This flange carries a robot joint's motion from its gear to the next arm section. Datum: the housing's end face, plus inward; mm.

- Gear: output ring, 146 outside, face at −8, sixteen M6 threads on a 124 circle. Four 8 mm pins go into it between them, after tightening, and must not fight the screws.
- Next section: socket of 164 bore, 18 deep, mouth at −4. Twenty-four M6 screws enter radially at −13. A 2.5 pin stands 2.5 out of its mouth on a 170.5 circle. A rubber band of 177 seat diameter continues 3 past the mouth.
- A lip seal for a 164 shaft lies between +1 and +8.
- A cable tube with a 34.05 seat is pressed into the centre.
- The bearing's standing ring begins at +20.

Peak load is 1534 N m, in torque or tilt, at up to 120°/s. 400 a year.

Socket, seal and gear ring must run true to each other, so the part is turned, from 6061-T6, and hard anodised where the lip rubs.

A 7 mm floor is clamped to the gear ring by the sixteen screws. For 1534 N m at a friction of 0.15 each must clamp with 1534 / (0.062 x 16 x 0.15) = 10.3 kN, which class 12.9 can give. A 136 mm dish, 6.5 mm deep, sinks their 6 mm heads inside the spigot. The pin holes are 8.3 mm, so pins pressed into the ring can be potted there without strain.

The spigot is 163.94 mm: 0.06 mm of play lets it enter, and the radial screws then draw it against the socket. Its threads run into the floor's edge, where the metal is thickest. The pin's hole is 2.8 mm, so it clocks the joint but carries nothing.

Inward, a 164 mm skirt runs to +9.5 under the seal and stops well before the standing ring.

The model, in build123d:

```python
"""Large output flange."""

from math import radians, sin, tan
from types import SimpleNamespace
from build123d import *

PITCH = {2.5: 0.45, 3: 0.5, 4: 0.7, 5: 0.8, 6: 1, 8: 1.25, 12: 1.75, 16: 2}
TAP_DRILL = {2.5: 2.05, 3: 2.5, 4: 3.3, 5: 4.2, 6: 5, 8: 6.8, 12: 10.2, 16: 14}
CLEAR = {2.5: 2.9, 3: 3.4, 4: 4.5, 5: 5.5, 6: 6.6, 8: 9, 12: 13.5}
SLIP = 0.05
SPIGOT_PLAY = 0.06
LEAD_IN = 0.5
DOWEL_ROOM = 0.3  # round the output dowels in their flange
JOINT_GAP, SEAM, BAND_T = 4, 1, 1.5  # socket mouth to the next housing; what the cover band leaves open
BRIM_T = 3
CAN_FLANGE = 6
SEAL_LAND = 9.5
GEAR_EFFICIENCY = 0.8
BALL_W = 7
PLATE_PILOT = 3
PLATE_T = 8
SPRING_H = 1
GEAR_PILOT = 1.5
SEAL_STEP = 2
RETAINER_NIP = 0.1
KEY_D = 2.5
KEY_OUT = 2.5
KEY_PLAY = 0.3
CARRIER_PILOT = 2
SPACER_H = 3


def joint_size(**sizes):
    """A module's sizes, with the stations along its axis that follow from them."""
    m = SimpleNamespace(**sizes)
    m.ring_end = m.ring_z + m.ring_w
    if m.cup:  # the circular spline stands, and the cup drives the bearing's inner ring
        m.spline_z, m.can_z, m.pilot_d = m.ring_end, m.ring_end + m.spline_w, m.race_d
        m.wave_z, m.wave_end, m.can_pilot = m.spline_z, m.can_z - GEAR_PILOT - 1, m.pitch_d + 8
    else:  # the hat's brim stands, and the circular spline turns with the inner ring
        m.spline_z, m.can_z, m.pilot_d = m.out_z, m.ring_end + BRIM_T, m.spline_d
        m.wave_z, m.wave_end, m.can_pilot = m.spline_z + 1, m.spline_z + m.spline_w - 1, m.race_d
    m.spline_end = m.spline_z + m.spline_w
    m.dish_z = m.out_z - m.floor
    m.rated = min(m.gear_mean, int(m.motor_nm * m.ratio * GEAR_EFFICIENCY))
    m.ledge_z = m.can_z + CAN_FLANGE
    m.ledge_end = m.ledge_z + 2 * m.screw + 2
    m.floor_z = m.can_z + 2 + BALL_W
    m.stack_z = m.floor_z + 2 + m.winding
    m.lead_z = m.stack_z + m.stack + m.winding - 1.5
    m.plate_z = m.stack_z + m.stack + m.winding + 5
    m.fixed_z = m.plate_z - RETAINER_NIP
    m.snap_z = m.fixed_z + BALL_W
    m.spring_z = m.floor_z - BALL_W - SPRING_H
    m.can_end = m.plate_z + PLATE_PILOT
    m.brake_z = m.can_end + PLATE_T
    m.encoder_z = m.brake_z + m.brake_w
    m.shaft_end = m.encoder_z + 3.5
    m.rim_z = m.brake_z - CARRIER_PILOT
    m.tail_z = m.encoder_z + 10
    m.tube_end = m.tail_z + m.tail.w
    m.carrier_top = m.tube_end + 1.5
    m.board_z = m.carrier_top + SPACER_H
    m.tube_seat, m.seal_d = m.tube_d - 1, m.ring_d + SEAL_STEP
    m.plate_pcd = (m.can_d + m.stator_d) / 2
    m.reader_pcd = m.ball_bore + 24
    return m


LARGE_BOARD = SimpleNamespace(name="Large", d=126, flat=52, bore=28, pcd=108, carrier_d=117, leg_gap=54, grip=10, loop=42, motor_y=48,
                              plugs={"J1": (34, -15, 0), "J2": (34, 1, 180), "J6": (12, -46, 0), "J7": (21, -32, 0)})
LARGE = joint_size(  # axes 1 and 2
    name="Large", d=190, bulge=28, step=20, cross=98, length=222, branch_d=180, branch=114, band=18,
    cap_h=30, cap_round=5, ribs_x=20, rib_pitch=12, groove_w=6, groove_depth=4, cap_screw=4, cap_inset=8,
    wall=6, socket_d=164, rim=10, screw=6, screws=24, radial_length=16, gear_screws=16, gear_length=60, output_length=14,
    gear=50, ratio=160, gear_mean=1096, peak=1534, speed=120, pitch_d=127, spline_d=179.8, spline_w=22,
    cup=SimpleNamespace(bore=40, boss=80, boss_t=5), out_z=-8, floor=7, dish=136,
    ring_d=180, ring_z=20, ring_w=20, race_d=146, outer_pcd=168, inner_pcd=124, can_play=0.1, ledge_bore=154, seal_bore=164,
    stator_d=130, stack=37, winding=7, stator_bore=94, rotor_bore=62, motor_nm=8.2, motor_amps=46, can_d=147, lead_hole=14,
    ball_bore=50, ball_d=65, groove_d=48.8, shaft_bore=40, tube_d=35, tube_wall=2, plate_d=147, plate_screw=4,
    brake_d=94, brake_w=27, brake_pcd=82, brake_length=35, brake_nm=10, board=LARGE_BOARD,
    tail=SimpleNamespace(bore=40, d=50, w=6), dowel=(8, 14), roller_kn=(25, 47), tilt=1600,
    grams=dict(stator=1860, rotor=1100, brake=950, disc=80, gear=(400, 2090, 1350, 1250, 1900), ball=(36, 32), tail=(11, 12), rings=(70, 65)))


def circle_of(pcd, count, z=0, start=0, flip=False):
    """Places on a bolt circle; their z points out of the hole."""
    return [Rot(0, 0, start + k * 360 / count) * Pos(pcd / 2, 0, z) * Rot(180 * flip, 0, 0) for k in range(count)]


def radial(d, count, z, start=None):
    """Places round a cylinder; their z points outward."""
    start = 180 / count if start is None else start
    return [Rot(0, 0, start + k * 360 / count) * Pos(d / 2, 0, z) * Rot(0, 90, 0) for k in range(count)]


def drilled(places, d, depth):
    with Locations(*[place * Pos(0, 0, -depth) for place in places]):
        Cylinder(d / 2, depth + 0.5, align=None, mode=Mode.SUBTRACT)


def tapped(places, size, depth):
    """Blind threads, drilled three pitches deeper."""
    drilled(places, size, depth)
    drilled(places, TAP_DRILL[size], depth + 3 * PITCH[size])


def contour(profile):
    """A turned profile (diameter, z, and a chamfer or, if negative, a radius) as (point, middle of the arc that leads to it)."""
    points, path = [Vector(row[0] / 2, row[1]) for row in profile], []
    for k, (row, here) in enumerate(zip(profile, points)):
        back, ahead = (points[k - 1] - here).normalized(), (points[(k + 1) % len(points)] - here).normalized()
        if len(row) == 2:
            path.append((here, None))
        elif row[2] > 0:
            path += [(here + back * row[2], None), (here + ahead * row[2], None)]
        else:
            radius, half = -row[2], radians(back.get_angle(ahead)) / 2
            middle = here + (back + ahead).normalized() * (radius / sin(half) - radius)
            path += [(here + back * radius / tan(half), None), (here + ahead * radius / tan(half), middle)]
    return path


def half_section(profile):
    path = contour(profile)
    with BuildSketch(Plane.XZ) as section:
        with BuildLine():
            for (start, _), (end, middle) in zip(path[-1:] + path, path):
                Line(start, end) if middle is None else ThreePointArc(start, middle, end)
        make_face()
    return section.sketch


def socket_key(m, z=0, flip=False):
    """The pin in a socket's mouth that lets the spigot home in one position only."""
    return circle_of((m.socket_d + m.branch_d) / 2 - BAND_T, 1, z, 360 / m.screws, flip)


def spigot_key(m, shoulder):
    drilled(socket_key(m, shoulder, True), KEY_D + KEY_PLAY, KEY_OUT + 1)


def flange_profile(m):
    tip, spigot, stop, land = -JOINT_GAP - m.band + 0.5, m.socket_d - SPIGOT_PLAY, m.branch_d - 2 * BAND_T, max(SEAL_LAND, m.out_z + 2)
    pilot = m.pilot_d + SLIP
    recess = [(pilot + 0.8, land, LEAD_IN), (pilot + 0.8, m.out_z + 5), (pilot, m.out_z + 4)] if m.cup else [(pilot, land, LEAD_IN)]
    return [(m.dish, tip, LEAD_IN), (spigot, tip, 1), (spigot, -JOINT_GAP), (stop, -JOINT_GAP), (stop, -SEAM), (m.seal_bore, -SEAM),
            (m.seal_bore, land, 1), *recess, (pilot, m.out_z), (m.tube_seat, m.out_z, 0.3), (m.tube_seat, m.dish_z, LEAD_IN), (m.dish, m.dish_z)]


def spigot_threads(m):
    return radial(m.socket_d, m.screws, -JOINT_GAP - m.band / 2)


def output_dowels(m, z, flip=False):
    """Between the output screws of axes 1 to 4, whose friction they back up. Once the screws are tight, they are pressed into the inner ring
    through wider holes of the flange, and potted there with retaining compound."""
    return circle_of(m.inner_pcd, 4, z, 180 / m.gear_screws, flip)


m = LARGE

with BuildPart() as piece:
    revolve(half_section(flange_profile(m)), Axis.Z)
    drilled(circle_of(m.inner_pcd, m.gear_screws, m.out_z), CLEAR[m.screw], m.floor)
    if m.dowel:
        drilled(output_dowels(m, m.out_z), m.dowel[0] + DOWEL_ROOM, m.floor)
    tapped(spigot_threads(m), m.screw, m.rim + 1.5)
    spigot_key(m, -JOINT_GAP)

result = piece.part
```
